- Needed: a small cover that looks like a cooling grille, for the fenders of a toy robot. 120,000 a year.
- It presses onto two studs, 4.8 mm across and 1.7 mm high. With the point midway between them as datum, they stand at x = -4 and x = 4.
- A smooth tile 3.2 mm high lies alongside, with its edge at y = -4.1. The tops should be level.
- Another grille follows end to end at 16.0 mm pitch.
- One should see dark gaps, not just grooves.
- Pressed on and pulled off by children with up to 35 N; no other load.

Level with the tile and end to end at 16 mm, the outline comes to 15.8 by 7.8 by 3.2 mm. The walls are 1.5 mm and a post stands between the two studs, so each stud is held 0.06 mm tight.

Two slots, 1.5 mm wide, run along it and cut right through the 1.1 mm roof into the room below. That gives real gaps. It leaves a middle bar 1.4 mm wide, which would be weak as a free span of nearly 13 mm. The post would be no help there: between unbroken slots it would hang from this bar alone, and as the grille is pulled off, the studs drag on it at mid-span. The post has two of the eight places where the studs are gripped, so about a quarter of the 35 N, 9 N, would bend the bar over the 4.7 mm on each side of the post. In a section 1.4 by 1.1 mm that would make 37 MPa if the bar's ends are held fast and 73 MPa if they can turn; ABS yields near 40 MPa.

So both slots are interrupted over the post by a crosspiece 3.2 mm long and as thick as the roof. It ties the post to both long sides. Even if its ends could turn and all 9 N pulled at the middle of its 4.7 mm span, it would bend with only about 16 MPa. That leaves four slots 6.3 mm long; each is open to the room for 4.8 mm, and the rest is a groove over the end wall.

The slots also suit the mould. Its upper half shuts on the core through them, so they need no slides, and the tool parts plainly at the rim with its gate there. ABS gives the spring and grip that studs need. The top edges have a 0.2 mm chamfer.

The model, in build123d:

```python
"""Grille. Tile 1 x 2 with two slots along it, interrupted over the post."""

import math
from build123d import *

U = 8.0  # pitch of studs and holes
PLAY = 0.2  # every piece is this much under its grid size
CLUTCH = 0.06
DRAFT = 0.6
PLATE = 3.2
STUD_D, STUD_H = 4.8, 1.7
STUD_SEAT = STUD_D - CLUTCH
WALL = (U - PLAY - STUD_SEAT) / 2  # a brick's wall presses on the stud inside it
ROOF = 1.1
ROOM = PLATE - ROOF  # depth of the room for studs
TUBE_D = U * math.sqrt(2) - STUD_SEAT  # tube between four studs
POST_D = U - STUD_SEAT  # post between two studs
TIE = 3.2  # length of the crosspiece that interrupts the slots and ties the post to both long sides


def field(long, wide):
    """Stud places of a piece that is centred on the origin."""
    return [(U * (i - (long - 1) / 2), U * (j - (wide - 1) / 2)) for i in range(long) for j in range(wide)]


def turned(points):
    """A solid of revolution about Z through (radius, z) points."""
    with BuildPart() as body:
        with BuildSketch(Plane.XZ):
            Polygon(*points, align=None)
        revolve(axis=Axis.Z)
    return body.part


def studs(places, z, bore=0.0):
    """Adds studs to the piece being built."""
    r = STUD_D / 2
    middle = [(bore / 2, STUD_H), (bore / 2, 0)]
    with Locations(*[(x, y, z) for x, y in places]):
        add(turned([(r, 0), (r, STUD_H - 0.2), (r - 0.2, STUD_H), *middle]))


def stud_room(long, wide):
    """The underside's room, less the tubes or posts that grip the studs with the walls."""
    with BuildSketch() as room:
        Rectangle(long * U - PLAY - 2 * WALL, wide * U - PLAY - 2 * WALL)
        if wide > 1:
            with Locations(*field(long - 1, wide - 1)):
                Circle(TUBE_D / 2, mode=Mode.SUBTRACT)
                Circle(STUD_SEAT / 2)
        elif long > 1:
            with Locations(*field(long - 1, 1)):
                Circle(POST_D / 2, mode=Mode.SUBTRACT)
    return room.sketch


def plate(long, wide, smooth=False):
    """A plate, or without studs a tile, standing on z = 0."""
    with BuildPart() as part:
        with BuildSketch():
            Rectangle(long * U - PLAY, wide * U - PLAY)
        extrude(amount=PLATE, taper=DRAFT)
        extrude(stud_room(long, wide), amount=ROOM, mode=Mode.SUBTRACT)
        if smooth:
            chamfer(part.edges().group_by(Axis.Z)[-1], 0.2)
        else:
            studs(field(long, wide), PLATE)
    return part.part


with BuildPart() as part:
    add(plate(2, 1, smooth=True))
    with Locations(*[(way * (U + TIE) / 2, y, PLATE) for way in (-1, 1) for y in (-1.45, 1.45)]):
        Box(U, 1.5, 2 * ROOF, mode=Mode.SUBTRACT)

result = part.part
```
